Two of these run up the inside of a cabinet door, one near each edge. They stiffen the 2 mm door sheet and carry the upright runs of its foam seal. The same piece should serve both sides.

Measure from the middle of the door's inner face. The seal ring is 944 wide and 1,536 high outside. Its strip is 10 x 10 and must be squeezed to 7 against the cabinet's frame, which lies 22 behind the door's inner face when shut. On the lock side a sliding bar starts at 474, so nothing may reach that far.

On the hinge side, six lugs 12 deep stand on the outer flank, in pairs at mid-height and 650 above and below. They reach to the hinge pins at 504. The door weighs about 35 kg, which puts some 135 N sideways on the top and bottom hinges. Indoors, 40 °C. 200 a year.

The seal fixes the depth: 22 mm to the frame less 7 mm of squeezed foam leaves 15. A flat bar 15 thick would be needlessly heavy, so I use rectangular tube, 30 x 15 with a 1.5 mm wall, in S235. It is a stock section that only needs sawing to length, and it welds well to the door sheet. It is powder coated with the door.

The 30 mm side lies on the door, with its outer edge at 472. The foam sits flush with that edge, and the lock bar has 2 mm of room. The 15 mm flank gives the 12 mm hinge lugs nearly their full depth to be welded to. They carry the door's weight into a closed section instead of thin sheet.

The length is 1,536 mm, the full height of the seal ring, so the upright strip lies on one unbroken piece. There are no holes and the ends are square, so the tube fits either side.

The model, in CadQuery:

```python
"""Door stile.

The origin is the tube's own middle, and x runs along it. On the door x points up, and that middle
lies 457 to the left or right of the middle of the door's inner face, and 7.5 off the face.
"""

import cadquery as cq

HEIGHT = 1608
SHEET = 1.5
SEAL_IN = 36
SEAL_Z = HEIGHT / 2 - SEAL_IN
TUBE_W, TUBE_H = 30, 15


def door_tube(length):
    bore = cq.Workplane("XY").box(length + 2, TUBE_W - 2 * SHEET, TUBE_H - 2 * SHEET)
    return cq.Workplane("XY").box(length, TUBE_W, TUBE_H).edges("|X").fillet(SHEET).cut(bore)


result = door_tube(2 * SEAL_Z)
```
